This is the idle-end bearing of a robot vacuum's removable brush roller. It must lift out with the roller, and not get lost. Distances run outward from the face of the roller's end flange.

- A 4 mm steel pin turns with the roller. Its 6 mm head lies between 9.8 and 10.9 mm.
- The roller's frame has a notch in its end wall, from 7 to 9 mm, open downward. It is 14.3 mm wide at the axis, and its roof is 7.05 mm above the axis.
- A removable guard closes the notch 7.05 mm below the axis, and has a stop at 11.5 mm.
- The bearing stands still while the pin turns at 1,100 rpm, with about 3 N of brush load.
- No lubrication by the owner; hair winds round the roller's ends.
- 60,000 a year.

Dry running on steel points to acetal, and at this volume to moulding. The bore is 4.12 mm over its first 5 mm, then opens slightly. With 3 N on 4.1 × 5 mm the pressure is about 0.15 MPa, and the pin's surface moves at 0.23 m/s. The product, 0.03 MPa m/s, is modest for acetal.

The outside is round and grows from 13.8 to 14.1 mm in diameter, so it fits the notch at any angle and needs no lining up. At 10.8 mm long it fits between the flange and the guard's stop.

A 6.7 mm recess in the outer end takes the pin's head. The head can't pass the bore, so the bearing stays on the roller when it is lifted out.

A ring-shaped groove 7.6 mm deep, open toward the roller, separates the bearing sleeve from the outer wall. Both are about 1.5 mm thick, which avoids a distorted bore. Beyond the groove the outer end is a solid ring 3.2 mm thick, which can sink a little. The 5 mm of bore that carry the pin end short of it, and a sink mark on its outside only adds a little play in the notch.

CAD program (CadQuery, mm):

```python
"""Bearing cap. z runs outward from its inner end, which stands 0.3 off the face of the roller's flange."""

import cadquery as cq

# A profile of (radius, z) corners, revolved about the upright axis.
cap = (
    cq.Workplane("XZ")
    .polyline([
        (2.06, 0), (3.6, 0), (3.75, 7.6), (5.25, 7.6), (5.4, 0), (6.88, 0),
        (7.06, 10.8), (3.35, 10.8), (3.3, 8.9), (2.14, 8.9), (2.06, 5),
    ])
    .close()
    .revolve(360, (0, 0, 0), (0, 1, 0))
)

result = cap
```
